- Carries the interchangeable heads of a peristaltic pump in front of its case. Datum: shaft axis, y up.
- Head, flat-backed down to y -42: two M4 screws at x ±35, y -26.5, reaching 5.5 mm past its back; two 10 mm locating holes, 6 mm deep, at x ±27, y -34.5. Its 12 mm shaft projects 11.55 mm.
- Behind: four posts with M4 threads at x ±32, y ±13.
- A loose coupling disc, 22 mm across, turns 1 mm behind the plate. It must stay in place while the head is off.
- A foam seal, 86 x 50 mm outside and centred on the axis, presses against the back.
- Loads: 1.5 N m about the shaft, both ways; 58 N downwards, 33 mm in front of the plate.
- Liquid that gets behind the head must run off. Wiped with water and ethanol.
- 2,000 a year.

The plate must locate a head, take its torque and let leaks out. I cut it by laser from 6.35 mm aluminium, then mill and tap it, and anodise it against the wiping.

Two pressed-in 10 mm dowels enter the head's holes. They share the torque as 1500 / 54 = 28 N each, so the screws only clamp. The hand load tips the head about the lower end of its flat back and pulls each screw with 58 x 33 / 15.5 / 2 = 62 N, little for 5.5 mm of M4 thread. The thickness leaves 0.85 mm beyond the screw tips.

The 15 mm bore clears the shaft by 1.5 mm all round, yet the 22 mm disc can't fall through. From the bore a groove 6.35 mm wide and 1.5 mm deep leads liquid down to the edge. The post screws are countersunk, as the head must lie flat.

The outline, 86 x 79 mm with R15 corners, backs the whole seal and leaves 4.5 mm below the dowels.

CAD program (OpenSCAD, mm):

```openscad
// Mounting plate.

$fn = 96;
eps = 0.01;

SIDES = [-1, 1];
THUMB_SCREWS = [for (s = SIDES) [s * 35, -26.5]];
HEAD_SCREWS = [for (s = SIDES) [s * 27, -34.5]];
DOWEL_D = 10;
PIN_FIT = 0.02;
// mounting plate between drive and head
PLATE = [86, 79];
PLATE_Y = -4.5;
PLATE_T = 6.35;
PLATE_R = 15;
PLATE_BORE = 15;
PLATE_DRAIN = [6.35, 1.5];
PLATE_SINK = 9.4;  // for ISO 10642 M4
PLATE_SCREWS = [for (y = [-13, 13], x = [-32, 32]) [x, y]];

module plate_outline() {
    difference() {
        translate([0, PLATE_Y])
            offset(r = PLATE_R)
                square([PLATE[0] - 2 * PLATE_R, PLATE[1] - 2 * PLATE_R], center = true);
        circle(d = PLATE_BORE);
    }
}

module hole(r) {
    translate([0, 0, -eps])
        cylinder(r = r, h = PLATE_T + 2 * eps);
}

module countersink_hole(r, sink_r) {
    hole(r);
    // 90 degree countersink
    translate([0, 0, PLATE_T - (sink_r - r)])
        cylinder(r1 = r, r2 = sink_r + eps, h = sink_r - r + eps);
}

module plate() {
    difference() {
        linear_extrude(PLATE_T)
            plate_outline();

        for (p = THUMB_SCREWS)
            translate(p) hole(2);

        // dowels, which centre the head and take its torque
        for (p = HEAD_SCREWS)
            translate(p) hole((DOWEL_D - PIN_FIT) / 2);

        // what gets behind the head runs off here
        translate([-PLATE_DRAIN[0] / 2, -PLATE[1], PLATE_T - PLATE_DRAIN[1]])
            cube([PLATE_DRAIN[0], PLATE[1], PLATE_DRAIN[1] + eps]);

        for (p = PLATE_SCREWS)
            translate(p) countersink_hole(2.25, PLATE_SINK / 2);
    }
}

plate();
```
